The first gear of a small toy drive goes on a motor shaft 2 mm across that stands 5 mm out of the motor's face. The motor's bearing boss takes up the first 1.6 mm. It must drive a 24-tooth acetal wheel at a third of the motor's speed: module 0.5, 20 degree pressure angle, profile shift -0.4, at 8.05 mm between centres. The wheel's teeth lie from 2.4 to 4.5 mm out from the motor's face.

The motor runs at about 10,500 rpm, up to 13,000 unloaded, and gives 2 mN m when stalled, in either direction. The gearbox is greased once and never opened, and nothing may stick out beyond the shaft's end. 200,000 a year.

A third of the speed against 24 teeth means 8 teeth, which is few: the roots become thin and undercut. I shift the profile by +0.4, the opposite of the wheel's, so the centre distance hardly changes. That raises the root radius from 1.375 to 1.575 mm and leaves 0.6 mm of wall over the bore in place of 0.4.

The load itself is small: 2 mN m at a 2 mm pitch radius is 1 N on the tooth. Acetal takes that and runs quietly at this speed. Injection moulding gives the teeth directly.

The bore is 1.94 mm, a press fit on the 2 mm shaft, with a 0.3 mm lead-in at each end so it can go on either way round. The length is 2.6 mm. Pressed flush with the shaft's end, it reaches from 2.4 to 5 mm, covers the wheel's whole face and stays clear of the motor's boss.

The part in CadQuery (millimetres):

```python
"""Pinion, along z away from the motor; z = 0 lies 2.4 mm out from the motor's face."""

import math
import cadquery as cq

MODULE = 0.5
SHIFT = 0.4
PRESSURE_ANGLE = 20
PINION_TEETH = 8
PINION_L = 2.6
PRESS_BORE = 1.94
BORE_LEAD = 0.3


def pinion_teeth():
    """An involute spur gear's outline, with a tooth on x."""
    pitch, alpha = MODULE * PINION_TEETH / 2, math.radians(PRESSURE_ANGLE)
    addendum = 0.9
    base, root, tip = pitch * math.cos(alpha), pitch + MODULE * (SHIFT - 1.25), pitch + MODULE * (SHIFT + addendum)

    def involute(a):
        return math.tan(a) - a

    def half(r):
        thickness = (math.pi / 2 + 2 * SHIFT * math.tan(alpha) - 0.04) / PINION_TEETH
        return thickness + involute(alpha) - involute(math.acos(min(base / r, 1)))

    def at(r, way, k):
        angle = math.tau * k / PINION_TEETH + way * half(r)
        return (r * math.cos(angle), r * math.sin(angle))

    middle = (base + tip) / 2
    outline = cq.Workplane("XY").moveTo(*at(root, -1, 0))
    for k in range(PINION_TEETH):
        if k > 0:
            outline = outline.lineTo(*at(root, -1, k))
        outline = (
            outline.lineTo(*at(base, -1, k))
            .threePointArc(at(middle, -1, k), at(tip, -1, k))
            .lineTo(*at(tip, 1, k))
            .threePointArc(at(middle, 1, k), at(base, 1, k))
            .lineTo(*at(root, 1, k))
        )
    return outline.close()


def gear_bore(d, length):
    """With a lead-in at each end."""
    return (
        cq.Workplane("XZ")
        .polyline([(0, 0), (d / 2 + 0.15, 0), (d / 2, BORE_LEAD), (d / 2, length - BORE_LEAD), (d / 2 + 0.15, length), (0, length)])
        .close()
        .revolve(360, (0, 0), (0, 1))
    )


def make_pinion():
    return pinion_teeth().extrude(PINION_L).cut(gear_bore(PRESS_BORE, PINION_L))


result = make_pinion()
```
